Backbone and dry electronics box of a 25 kg robotic mower. Millimetres: x from the middle, y rearward, z from the ground.
- Front yoke: M5 screws from below at (±42, −230 and −204), face z 140; 22 N m about x. Springs 22 across push up at (±64, −217), z 172. The axle, its top at z 126, rocks 5° each way about a pin at z 100 and stops against the tub at x ±88.
- Rear axle: M5 screws at (±88, 236 and 277), face z 129; 22 N m about x.
- Deck bracket: 4.2 mm screws at (±24, −94 and −38), face z 195. The deck needs y −130 to 130, up to z 195.
- Bumper: hangs and slides at (±98, −263) and (±76, −303), deck z 114. Its springs, 11 across, push rearward at (±30, −280), z 108.5.
- Battery hatch: screws at (±87, 155 and 207), face z 138. Its gasket bears on the floor at z 140; inside it the battery's plug, 8 × 16, passes through at (68, 181).
- Inside: drive board 160 × 162, centre (0, 221), underside z 174; computer, screws at (±50, −193 and −149), underside z 166.
- Cover: lands at z 206 on a seal 2.8 wide, 5 high.
- Nose, side pods and tail: 4.2 mm screws from above, face z 203; nose at (±76, −285) and (±126, −190), pods at (±127, −60 and 96), tail at (±124, 196) and (±55, 332). 240 N up on a pod when the mower is carried.
- Rear grille: 4.2 mm screws from below at (±40, 296), face z 122.5.
- Eight cable grommets for 22 mm holes in 3 mm walls; two M12 sockets in front.
- IP56. 50,000 a year.

The box must stay dry while everything heavy hangs from it. I mould it in one piece of PC-ABS, which is tough and stays flat enough for a seal. Walls are 3 mm, as the grommets ask, with 1.5° of draft.

The floor rises in an arch over the deck, so the deck gets its height without an opening. Round the rim runs a groove 4 mm wide and 4 mm deep, which squeezes the 5 mm seal by a fifth. The flange is 16 mm wide and carries the cover's screw bosses.

The rear axle's 22 N m over screws 41 mm apart pulls about 270 N on each. The front axle's 22 N m over the yoke's screws, 26 mm apart, pulls about 420 N on each. All eight go into brass inserts 9 mm long. Ribs lead from their bosses into the walls. The screw holes under the dry room are blind, so none leads water inside.

Towers in the floor take the axle springs. The sockets' holes are both in the front wall, where one slide cores them.

The part in build123d (millimetres):

```python
"""Tub."""

import math
from build123d import *

FRONT_Y, FRONT_R = -217, 100  # front axle, omni wheel radius
REAR_Y, REAR_R = 248, 103  # rear axle, radius over the spikes
MID_Y = 18  # middle of the side pods
ROCK = 5
WALL, DRAFT = 2.6, 1.5
COVE, ROOT_COVE, GROOVE_COVE = 1.5, 0.8, 0.5  # inside radii between walls, at the roots of ribs and bosses, and beside a seal or spring
BOSS = 8.4
PILOT = 3.3
SMALL_BOSS = 6
SMALL_PILOT = 2.3
INSERT_BOSS = 12
INSERT_HOLE = 6
INSERT_L = 9
SEAT_Z = 203  # where the nose, side pods and tail stand on the tub
NOSE_WELLS = [(76, -285), (126, -190)]
POD_SCREW = (127, 78)
REAR_WELLS = [(124, 196), (55, 332)]
GRILLE_Y = 365
GRILLE_Z = (87, 123)
GRILLE_SCREW = (40, 296)
BUMPER_DECK_Z = 114
BUMPER_GUIDE, BUMPER_HANGER = (98, -263), (76, -303)
BUMPER_SPRING_X = 30
BUMPER_SPRING_Y = (-318, -280)
BUMPER_SPRING_D = 11
TUB_PLAN = [(48, -283, 14), (100, -215, 18), (100, 308, 22)]
TUB_WALL, TUB_FLOOR_Z, TUNNEL_Z, TUNNEL_Y, RIM_Z, FLANGE_W = 3, 140, 197, (-136, 134), 206, 16
GROOVE = 4
TUB_SCREWS = [(30, -293), (76, -263), (109, -205), (110, -130), (110, -60), (110, 18), (110, 96), (110, 170), (110, 230), (110, 285), (70, 318), (0, 318)]
HATCH_Y = 181
HATCH = (80, 39)
HATCH_SCREW = (87, 26)
HATCH_GAP = 2
BATTERY_LEAD_X = 68
BOARD_Y = 221
BOARD_Z = 174
BOARD_HOLES = [(75, -76), (75, 15), (56, 76), (-56, 76), (-75, -15), (-75, -76)]
COMPUTER_Y, COMPUTER_Z, COMPUTER_HOLES = -171, 166, (50, 22)
GROMMET_HOLE = 22
SOCKET_HOLE = 12.3
HUB_GROMMETS, DECK_GROMMETS = [(66, -162), (64, 282)], [(78, 106), (56, -112)]
NOSE_SOCKETS = [(13, 172), (-13, 172)]
AXLE_Z = (-16, 26)
YOKE_SCREW = (42, 13)
SPRING_X = 64
SPRING_D = 22
SPRING_TOP = 172
AXLE_STOP_X = 88
REAR_AXLE_SCREWS = [(88, -12), (88, 29)]
BRACKET_Z = 195
BRACKET_SCREWS = [(24, -94), (24, -38)]


def both(half):
    """A half plan or a list of places, with its mirror image across x = 0."""
    return [*half, *[(-x, *rest) for x, *rest in reversed(list(half)) if x]]


def four(x, y):
    return both([(x, -y), (x, y)])


def oblong(x, y, r, at=(0, 0)):
    return [(at[0] + a, at[1] + b, r) for a, b in four(x, y)]


def lean(height, draft=DRAFT):
    return abs(height) * math.tan(math.radians(draft))


def ring(corners, z=None, inset=0.0, drop=0.0):
    """Control points of the straights and rounded corners of an anticlockwise outline. z: a level, or a function of x and y that it follows."""
    spots = [Vector(c[0], c[1], 0) for c in corners]
    ways = [(b - a).normalized() for a, b in zip(spots, spots[1:] + spots[:1])]
    tips, cuts = [], []
    for k, corner in enumerate(corners):
        a, b = ways[k - 1], ways[k]
        level = corner[2] if z is None else 0 if callable(z) else z
        tips.append(spots[k] + Vector(0, 0, 1).cross(a + b) * (inset / (1 + a.dot(b))) + Vector(0, 0, level - drop))
        cuts.append(corner[-1] and max(corner[-1] - inset * a.cross(b).Z / (1 + a.dot(b)), 0.5))
    toward = lambda k, j: tips[k] + (tips[j] - tips[k]) * min(cuts[k] / (tips[j] - tips[k]).length, 0.48)
    runs = []
    for k in range(len(tips)):
        after = (k + 1) % len(tips)
        if cuts[k]:
            runs.append([toward(k, k - 1), tips[k], toward(k, after)])
        runs.append([toward(k, after), toward(after, k)])
    if not callable(z):
        return runs
    draped = []
    for run in runs:
        a, b, c = run if len(run) == 3 else (run[0], (run[0] + run[1]) / 2, run[1])
        high = [z(p.X, p.Y) for p in (a, (a + b * 2 + c) / 4, c)]
        draped.append([p + Vector(0, 0, h) for p, h in zip((a, b, c), (high[0], 2 * high[1] - (high[0] + high[2]) / 2, high[2]))])
    return draped


def wire(runs):
    return Wire([Edge.make_bezier(*run) if len(run) == 3 else Edge.make_line(*run) for run in runs])


def hull(rings, spans=None):
    """A solid lofted through rings. spans: for each band, 1 if it is straight, 2 if it is an arc across the corner ring between its ends, 3 if two rings steer it."""
    faces, start = [Face(wire(rings[0])), Face(wire(rings[-1]))], 0
    for span in spans or [1] * (len(rings) - 1):
        for rows in zip(*rings[start:start + span + 1]):
            (a, *_, b), (c, *_, d) = rows[0], rows[-1]
            flat = span == 1 and len(rows[0]) == 2 and abs((b - a).cross(c - a).normalized().dot(d - a)) < 1e-8
            weights = [[w] * len(rows[0]) for w in (1, math.sqrt(0.5), 1)] if span == 2 else None
            faces.append(Face(Wire.make_polygon([a, b, d, c])) if flat else Face.make_bezier_surface(list(rows), weights))
        start += span
    return Solid(Shell(faces)).fix()


def block(plan, root, tip, inset=0.0, draft=DRAFT, cove=0.0, edge=0.0):
    """A drafted extrusion of a plan that narrows from the level root to the level tip. cove, edge: the radii at its root and round its tip."""
    height = abs(tip - root)
    foot = [(0, -cove), (0, 0), (cove, 0)] if cove else [(0, 0)]
    head = [(height - edge, 0), (height, 0), (height, edge)] if edge else [(height, 0)]
    return hull([ring(plan, root + math.copysign(h, tip - root), inset + lean(h, draft) + more) for h, more in foot + head], [span for span in (len(foot) - 1, 1, len(head) - 1) if span])


def band(plan, root, tip, inset, width, draft=DRAFT, cove=0.0):
    """A rib that runs all round a plan. cove: the radius inside its root."""
    past = math.copysign(1, tip - root)
    return block(plan, root, tip, inset, draft) - block(plan, tip + past, root if cove else root - past, inset + width - lean(abs(tip - root) + 1, draft), draft, edge=cove)


def post(at, root, tip, d, draft=1.0, cove=0.0, edge=0.0):
    """A round boss or cored hole, d across at its tip and wider toward its root. cove, edge: the radii at its root and round its tip."""
    place, height, r = Plane((*at, root), z_dir=(0, 0, tip - root)), abs(tip - root), d / 2 + lean(tip - root, draft)
    body = Solid.make_cone(r, d / 2, height, place) if draft else Solid.make_cylinder(r, height, place)
    if cove:
        start, end = (r + cove, 0, 0), (r - lean(cove, draft), 0, cove)
        side = Wire.make_polygon([end, (d / 2, 0, height), (0, 0, height), (0, 0, 0), start], close=False)
        body = place * Solid.revolve(Face(Wire([Edge.make_tangent_arc(end, Vector(r, 0, 0) - end, start), *side.edges()])), 360, Axis.Z)
    return body.fillet(edge, body.edges().sort_by(Axis(place.origin, place.z_dir))[-1:]) if edge else body


def hole(at, start, end, d):
    return post(at, start, end, d, 0)


def cored(at, mouth, end, d):
    """A drafted hole, d across at half its depth."""
    return post(at, mouth, end, d - lean(end - mouth, 0.55), 0.55)


def rib(a, b, root, tip, t=1.8, draft=0.6, cove=0.0):
    """A straight rib from a to b, t thick at its root."""
    side = (Vector(*b) - Vector(*a)).normalized().cross(Vector(0, 0, 1)) * (t / 2)
    return block([(p.X, p.Y, 0) for p in (Vector(*a) + side, Vector(*b) + side, Vector(*b) - side, Vector(*a) - side)], root, tip, draft=draft, cove=cove)


def sharp_edges(part, inside=True):
    """The edges at which two faces meet in a sharp inside or outside corner."""
    sides = {}
    for face in part.faces():
        for edge in face.edges():
            sides.setdefault(edge, []).append((face.normal_at(edge @ 0.5), edge % 0.5))
    turn = lambda first, second: first[0].cross(second[0]).dot(first[1])
    return ShapeList(edge for edge, pair in sides.items() if len(pair) == 2 and turn(*pair) * (-1 if inside else 1) > 0.5)


def across(profile, x0, x1):
    """A profile of (y, z, rounding) drawn out along x."""
    return Plane.YZ * block(profile, x0, x1, draft=0)


GRILLE_SHELF = [GRILLE_Z[1] - 1.6 + side * (1.6 - lean(GRILLE_Y - 4 - WALL - GRILLE_SCREW[1] - 3, 0.5)) for side in (-1, 1)]  # its faces at the screws
BUMPER_SPRING_Z, PUSHER_L = BUMPER_DECK_Z - BUMPER_SPRING_D / 2, 8
FLOOR_TOP = TUB_FLOOR_Z + TUB_WALL
FLANGE_Z = (RIM_Z - GROOVE - TUB_WALL, RIM_Z - GROOVE)


def around(y, half):
    return [(x, y + dy) for x, dy in four(*half)]


def tunnel(grow):
    """The arch that the deck rises into."""
    (front, rear), rise = TUNNEL_Y, lean(TUNNEL_Z - 130)
    return across([(front - grow, 130, 0), (rear + grow, 130, 0), (rear + grow - rise, TUNNEL_Z + grow, 5 + grow), (front - grow + rise, TUNNEL_Z + grow, 5 + grow)], -120, 120)


def tub_ears():
    return both([*NOSE_WELLS, *REAR_WELLS, *[(POD_SCREW[0], MID_Y + y) for y in (POD_SCREW[1], -POD_SCREW[1])]])


def board_screws():
    return [(x, BOARD_Y + y) for x, y in BOARD_HOLES]


def floor_grommets():
    """For the hub motors, the disc motors and the gearmotors."""
    return [(at, FLOOR_TOP) for at in both(HUB_GROMMETS)] + [(at, TUNNEL_Z + TUB_WALL) for one in DECK_GROMMETS for at in both([one])]


def tub_underside_bosses():
    """Place, level of the face, and the wall that each blind boss passes through."""
    floor = [(around(HATCH_Y, HATCH_SCREW), TUB_FLOOR_Z - HATCH_GAP), (both([GRILLE_SCREW]), GRILLE_SHELF[1])]
    return [(at, z, TUB_FLOOR_Z) for places, z in floor for at in places] + [(at, BRACKET_Z, TUNNEL_Z) for at in both(BRACKET_SCREWS)]


def axle_inserts():
    """Place and level of the face: the yoke lies on the floor itself, the rear axle on bosses."""
    return [(at, TUB_FLOOR_Z) for at in around(FRONT_Y, YOKE_SCREW)] + [((x, REAR_Y + y), REAR_R + AXLE_Z[1]) for x, y in both(REAR_AXLE_SCREWS)]


def tub_braces():
    """Ribs outside the walls, which carry the ears and the posts of the bumper."""
    low, foot, (gx, gy), (hx, hy) = FLANGE_Z[0], TUB_FLOOR_Z + 2, BUMPER_GUIDE, BUMPER_HANGER
    behind_guide = across([(gy, BUMPER_DECK_Z + 1, 0), (gy + 7, BUMPER_DECK_Z + 1, 0), (gy + 20, foot, 0), (gy + 60, foot, 0), (gy + 60, low, 0), (gy, low, 0)], -120, 120)
    behind_hanger = across([(hy, BUMPER_DECK_Z + 0.2, 0), (hy + 22, BUMPER_DECK_Z + 0.2, 0), (gy - 8, foot, 0), (gy + 60, foot, 0), (gy + 60, low, 0), (hy, low, 0)], -120, 120)
    braces = [rib((x, y), (x, 300) if y > 320 else (math.copysign(92 if y > 0 else 70, x), y), low, 188, 2.4) for x, y in tub_ears() if y > gy]
    elbow = [(-1.6, hy), (1.6, hy), (1.6, gy + 8.8), (-8.6, gy + 16.6), (-10.5, gy + 14), (-1.6, gy + 7.2)]  # it turns to meet the wall squarely
    for side in (1, -1):
        braces += [rib((side * gx, gy), (side * 55, gy), low, foot, 3, 0.5), rib((side * gx, gy), (side * (gx - 12), gy + 42), low, 110, 3.2, 0.5) & behind_guide,
                   block([(side * (hx + x), y, 0) for x, y in elbow][::side], low, 110, draft=0.5) & behind_hanger]
    return braces


def tub_ribs():
    """They lead the axles' torque and the deck's weight into the walls, and keep the floor flat over the hatch's gasket."""
    (yx, yy), ((ax, y0), (_, y1)), roof, wall = YOKE_SCREW, REAR_AXLE_SCREWS, TUNNEL_Z + TUB_WALL, TUB_PLAN[1][0] - 2.5
    front = [((-yx, y), (yx, y)) for y in (FRONT_Y - yy, FRONT_Y + yy)] + [((x, TUB_PLAN[0][1] + 3.6), (x, TUNNEL_Y[0] - 1.3)) for x in (yx, -yx)]
    rear = [((x, TUNNEL_Y[1] + 1.3), (x, TUB_PLAN[2][1] - 2.5)) for x in (25, -25)] + [((-wall, HATCH_Y + HATCH[1] + 1), (wall, HATCH_Y + HATCH[1] + 1))]
    rear += [((x * 0.92, REAR_Y + y), (math.copysign(wall, x), REAR_Y + y)) for x, y in both(REAR_AXLE_SCREWS)]
    saddles = [((x, REAR_Y + y0), (x, REAR_Y + y1)) for x in (ax, -ax)] + [((x, REAR_Y + y), (math.copysign(wall - 1, x), REAR_Y + y)) for x, y in both(REAR_AXLE_SCREWS)]
    rows = [*[y for _, y in BRACKET_SCREWS], MID_Y, 65]
    under_cover = Plane.XZ * block(both([(wall + 2, roof, 0), (wall + 2, RIM_Z - 1, 0), (93, RIM_Z - 1, 2), (91, RIM_Z + 4, 0)]), -100, 100, draft=0)
    return [*[rib(a, b, FLOOR_TOP, COMPUTER_Z - 4, 2.4, 0.5) for a, b in front + rear], *[rib(a, b, TUB_FLOOR_Z, REAR_R + AXLE_Z[1], 3) for a, b in saddles],
            *[rib((-wall - 1, y), (wall + 1, y), roof, RIM_Z + 5, 2.4) & under_cover for y in rows]]


def spring_pusher():
    """The side view of the rib behind a bumper spring. Its lower corner leads the spring in."""
    y, tip, deck = BUMPER_SPRING_Y[1], BUMPER_SPRING_Z - 5.2, BUMPER_DECK_Z + 1
    return across([(y - 0.3, TUB_FLOOR_Z, 0), (y, tip + 1.2, 0), (y + 1.2, tip, 0), (y + PUSHER_L - 0.2, tip, 0), (y + PUSHER_L, deck, 0), (y + 16, TUB_FLOOR_Z, 0)], -50, 50)


def tub_screws():
    """The bosses on the flange, and the levels of their faces."""
    return {**dict.fromkeys(both(TUB_SCREWS), RIM_Z), **dict.fromkeys(tub_ears(), SEAT_Z)}


def tub_standoffs():
    return {**dict.fromkeys(board_screws(), BOARD_Z), **dict.fromkeys(around(COMPUTER_Y, COMPUTER_HOLES), COMPUTER_Z)}


def tub_body():
    """Walls, ribs and bosses, before they are cored."""
    plan, (low, high) = both(TUB_PLAN), FLANGE_Z
    inward = lambda x, y: (x, 312) if y > 320 else (x * 0.8, y * 0.9) if y < -250 else (math.copysign(104, x), y)
    guides, hangers, bosses = both([BUMPER_GUIDE]), both([BUMPER_HANGER]), tub_underside_bosses()
    with BuildPart() as room:
        add(block(plan, RIM_Z + 4, FLOOR_TOP, TUB_WALL - lean(11)) - tunnel(TUB_WALL))
        fillet(sharp_edges(room.part, inside=False).filter_by_position(Axis.Z, FLOOR_TOP - 1, RIM_Z - 3), COVE)
    with BuildPart() as tub:
        add([block(plan, low, TUB_FLOOR_Z, cove=COVE) - tunnel(0), block(plan, low, high, -FLANGE_W), block(plan, high, RIM_Z, -GROOVE - 2.2)])
        add([rib(inward(*at), at, low, high, 17) for at in tub_ears() + guides] + [block(oblong(9, 9, 4, at), low, high, draft=0.6) for at in tub_ears()] + [post(at, low, high, 22) for at in guides])
        add([rib((x * 0.7, y), (x, y), low, high, 20) for x, y in guides] + [block(oblong(7, 12, 6, (x, y + 5)), low, high, draft=0.6) for x, y in hangers] + tub_braces())
        add([room.part, band(plan, RIM_Z, high, -GROOVE, GROOVE)], mode=Mode.SUBTRACT)
        add([post(at, high, z, BOSS) for at, z in tub_screws().items()] + [post(at, low, 188, BOSS) for at in tub_screws()])
        add(tub_ribs() + [post(at, wall, z, BOSS) for at, z, wall in bosses] + [post(at, wall + TUB_WALL, z + 17, BOSS) for at, z, wall in bosses if z + 17 > wall + TUB_WALL + 1])
        add([post(at, TUB_FLOOR_Z, z, INSERT_BOSS) if z < TUB_FLOOR_Z else post(at, FLOOR_TOP, z + INSERT_L + 5, INSERT_BOSS) for at, z in axle_inserts()])
        add([post(at, low, BUMPER_DECK_Z + 0.2, 11.2, 0.5) for at in hangers])  # they carry the bumper's front, and leave it free to swing
        for side, at in zip((1, -1), guides):
            add([post(at, low, BUMPER_DECK_Z + 13, 15.6, 1), post(at, BUMPER_DECK_Z + 13, BUMPER_DECK_Z + 0.2, 11.2)])  # bumper guide
            add(rib((side * BUMPER_SPRING_X, BUMPER_SPRING_Y[1] - 5), (side * BUMPER_SPRING_X, BUMPER_SPRING_Y[1] + 20), TUB_FLOOR_Z, BUMPER_SPRING_Z - 6, 4, 0.5) & spring_pusher())
            add(post((side * SPRING_X, FRONT_Y), FLOOR_TOP, SPRING_TOP + TUB_WALL, SPRING_D + 6.4, 3))  # spring tower
            add(rib((side * AXLE_STOP_X, FRONT_Y - 8), (side * AXLE_STOP_X, FRONT_Y + 7), TUB_FLOOR_Z, FRONT_R + AXLE_Z[1] / math.cos(math.radians(ROCK)) + lean(AXLE_STOP_X + 1.2, ROCK), 2.4))
        add([post(at, FLOOR_TOP, z, SMALL_BOSS) for at, z in tub_standoffs().items()])
    return tub.part


def tub_cores():
    high = FLANGE_Z[1]
    return [*[cored(at, z, 188, PILOT) for at, z in tub_screws().items()], *[cored(at, z, z - 10, SMALL_PILOT) for at, z in tub_standoffs().items()],
            *[cored(at, z, z + 14.5, PILOT) for at, z, _ in tub_underside_bosses()], *[cored(at, z, z + INSERT_L + 2, INSERT_HOLE) for at, z in axle_inserts()],
            *[post(at, high, BUMPER_DECK_Z + 20, 6.4, 0.5, edge=ROOT_COVE).fuse(cored(at, 110, 129, PILOT)) for at in both([BUMPER_HANGER])],
            *[post(at, high, BUMPER_DECK_Z + 16, 10.2, 1, edge=COVE).fuse(cored(at, 110, 131, PILOT)) for at in both([BUMPER_GUIDE])],
            *[post(at, TUB_FLOOR_Z, SPRING_TOP, SPRING_D + 0.8, 3, edge=ROOT_COVE) for at in both([(SPRING_X, FRONT_Y)])],
            *[hole(at, z, z - TUB_WALL, GROMMET_HOLE) for at, z in floor_grommets()],
            block(oblong(7, 11, 3, (BATTERY_LEAD_X, HATCH_Y)), FLOOR_TOP, TUB_FLOOR_Z)]  # the battery's plug draws out through it, inside the hatch's gasket


def tub_blank():
    high = FLANGE_Z[1]
    with BuildPart() as tub:
        add(tub_body())
        fillet([edge for edge in sharp_edges(tub.part) if edge.center().Z < TUNNEL_Z + TUB_WALL + 0.1 or high + 0.1 < edge.center().Z < RIM_Z], ROOT_COVE)
        fillet(sharp_edges(tub.part).filter_by_position(Axis.Z, high - 0.1, high + 0.1), GROOVE_COVE)
        add([post(at, BUMPER_DECK_Z + 0.2, BUMPER_DECK_Z - WALL - 0.2, BOSS) for at in both([BUMPER_GUIDE, BUMPER_HANGER])])  # they run in the bumper's slots
        add(tub_cores(), mode=Mode.SUBTRACT)
    return tub.part


with BuildPart() as tub:
    add(tub_blank())
    add([Plane.XZ * hole(at, -TUB_PLAN[0][1] + 1, -TUB_PLAN[0][1] - 6, SOCKET_HOLE) for at in NOSE_SOCKETS], mode=Mode.SUBTRACT)

result = tub.part
```
